This upright carries the whole tower of an arm exoskeleton and sets its height in a fixed post. Datum: the post's top edge, with the tower at its lowest.

- Post: square tube, bore 36 x 36 mm with 2 mm corner radii, 636 mm deep.
- Height: lowest position plus three steps of 40 mm.
- Lock: one M8 bolt, fore and aft on the centre line, 64 mm below the datum. Its head passes through the post's front wall and bears on the upright; a wing nut pulls from behind.
- A 5 mm steel shelf is welded round it, underside at the datum. A steel cap is welded on its top end, 382 mm above the datum.
- Load: about 51 N m of bending and 120 N downward.
- It must lift out by hand for transport.
- Indoors; 10 a year.

A square bore, welded plates above and a plain bending load point to square steel tube. I take 35 x 35 x 2 in S235: it welds readily, and in the 36 mm bore it has 1 mm of play, which the lock bolt takes up fore and aft by drawing it against the post's rear wall.

Four 8.5 mm holes go through front and rear walls, 40 mm apart, the top one 64 mm below the shelf's underside. The tube reaches 334 mm into the post at the lowest setting, so 214 mm are still inside when it stands 120 mm higher. With the 382 mm above, that makes 716 mm.

The holes sit in the walls that bending loads most. There the section keeps about 2,050 mm³, so 51 N m gives 25 MPa, far below yield.

It is sawn to length and drilled, and painted once the plates are welded on.

The model, in OpenSCAD:

```openscad
// Column. z runs up from its foot, 334 mm below the post's top edge at the lowest setting; x is forward.
//
// FRAME_Z, COLUMN_FOOT and COLUMN_LOCK are heights from a level 326 mm above that edge.

$fn = 96;

FRAME_Z = 55;
FRAME_T = 14;
COLUMN_W = 35;
COLUMN_H = 35;
COLUMN_WALL = 2;
COLUMN_R = 4;
COLUMN_FOOT = -660;
COLUMN_LOCK = -390;
COLUMN_PITCH = 40;
COLUMN_STEPS = 3;
COLUMN_HOLE = 8.5;
COLUMN_CAP_T = 8;
BRACE_T = 5;
FRAME_TOP = FRAME_Z + FRAME_T;
BRACE_Z = FRAME_TOP - BRACE_T;
COLUMN_HOLES = [for (k = [0 : COLUMN_STEPS]) COLUMN_LOCK - COLUMN_PITCH * k - COLUMN_FOOT];
eps = 0.01;

module rounded_rectangle(w, h, r) {
    offset(r = r)
        square([w - 2 * r, h - 2 * r], center = true);
}

module box_tube(w, h, wall, r, length) {
    linear_extrude(height = length)
        difference() {
            rounded_rectangle(w, h, r);
            rounded_rectangle(w - 2 * wall, h - 2 * wall, r - wall);
        }
}

difference() {
    box_tube(COLUMN_W, COLUMN_H, COLUMN_WALL, COLUMN_R, BRACE_Z - COLUMN_CAP_T - COLUMN_FOOT);
    for (z = COLUMN_HOLES)
        translate([0, 0, z])
            rotate([0, 90, 0])
                cylinder(d = COLUMN_HOLE, h = COLUMN_W + 2 * eps, center = true);
}
```
